Refuse falling past a grab's hydraulic cylinder would score its 70 mm rod. This shield rides on the rod, on its outer side. Distances count from the rod-end pin along the rod. A flat pad, 85 mm out from the rod's axis, is 96 mm wide, reaches from 135 to 195 mm, and has two M12 threads at 165 mm, 50 mm apart. The pin's lugs reach up to 80 mm. The barrel, 137 mm across, ends at 614 mm when the rod is out and at 214 mm when it is in; its port block, on the inner side, then comes down to 724 mm, and the two hose ends under it to 699 mm. A pipe runs along the barrel's inner side and must stay free. Lumps may push the shield's far end with 1 kN. 120 are needed a year.

The shield must cover the bare rod at full stroke, yet let the barrel slide into it. A channel open toward the pipe does that: 180 mm wide, 165 mm deep and 575 mm long, covering 125 to 700 mm. It overlaps the extended barrel by 86 mm and stops 24 mm short of the port block when the rod is in. The hose ends then stand at its open side, 43 mm in from either wall. Inside it is 170 mm wide, so the barrel has 16.5 mm at each side and at the back.

It is laser cut from 5 mm S235 and folded twice with an 8 mm inside radius. Mild steel dents where a brittle cover would crack, and a dent of less than 16 mm doesn't touch the barrel.

Two 13.5 mm holes, 40 mm from the lower end, take the screws. A push of 1 kN at the far end pries on them with about 9 kN each, which M12 holds. The sheet alone wouldn't hold: the push bends the back at the pad with 1 kN x 535 mm = 535 N·m. For a plate held 85 mm out from the middle, with a stiff seat half as wide, that would give 1.2 to 1.5 x 535,000 / (85 x 5²) = 300 to 380 MPa, and S235 yields at 235 MPa.

So a 10 mm S235 plate, 140 mm wide and 150 mm long, is welded all round to the outside of the back, with the same two holes. It starts 10 mm above the lower end, which leaves a ledge for the weld. The wider seat brings the factor down to 0.45 or less, and the stress in the sheet to 0.45 x 535,000 / (85 x 5²) = 113 MPa at most. The plate would see 1.5 x 535,000 / (85 x 10²) = 94 MPa even if it bent without the sheet's help.

The screws now clamp 15 mm. The grab's designer is asked for M12 x 30, 10 mm longer than the sheet alone would need, so that 15 mm of each screw sits in the pad.

CAD program (OpenSCAD, mm):

```openscad
// Rod guard. Its y runs up along the rod from the guard's lower end, 125 mm from the pin;
// x runs outward from the open edges, and z across.

$fn = 96;

SIDES = [-1, 1];
CLEAR_12 = 13.5;
ROD_GUARD = [180, 165, 575, 5];
ROD_GUARD_Z = 125;
ROD_GUARD_R = 8;
ROD_GUARD_BOLTS = [for (s = SIDES) [s * 25, 165]];
ROD_GUARD_PLATE = [140, 150, 10, 10];  // stiffens the back at the pad: width, length, thickness, height above the lower end

wide = ROD_GUARD[0];
deep = ROD_GUARD[1];
long = ROD_GUARD[2];
t = ROD_GUARD[3];
plate_wide = ROD_GUARD_PLATE[0];
plate_long = ROD_GUARD_PLATE[1];
plate_t = ROD_GUARD_PLATE[2];
plate_rise = ROD_GUARD_PLATE[3];
eps = 0.01;

// A rectangle from the origin with its two far corners rounded.
module round_backed(depth, width, r) {
    hull() {
        square([depth - r, width]);
        for (y = [r, width - r])
            translate([depth - r, y]) circle(r);
    }
}

module bent_section() {
    difference() {
        round_backed(deep, wide, ROD_GUARD_R + t);
        translate([-eps, t])
            round_backed(deep - t + eps, wide - 2 * t, ROD_GUARD_R);
    }
}

difference() {
    union() {
        translate([0, long, 0])
            rotate([90, 0, 0])
                linear_extrude(long) bent_section();
        translate([deep - eps, plate_rise, (wide - plate_wide) / 2])
            cube([plate_t + eps, plate_long, plate_wide]);  // welded on all round
    }
    for (bolt = ROD_GUARD_BOLTS)
        translate([deep - t - eps, bolt[1] - ROD_GUARD_Z, wide / 2 + bolt[0]])
            rotate([0, 90, 0])
                cylinder(d = CLEAR_12, h = plate_t + t + 2 * eps);
}
```
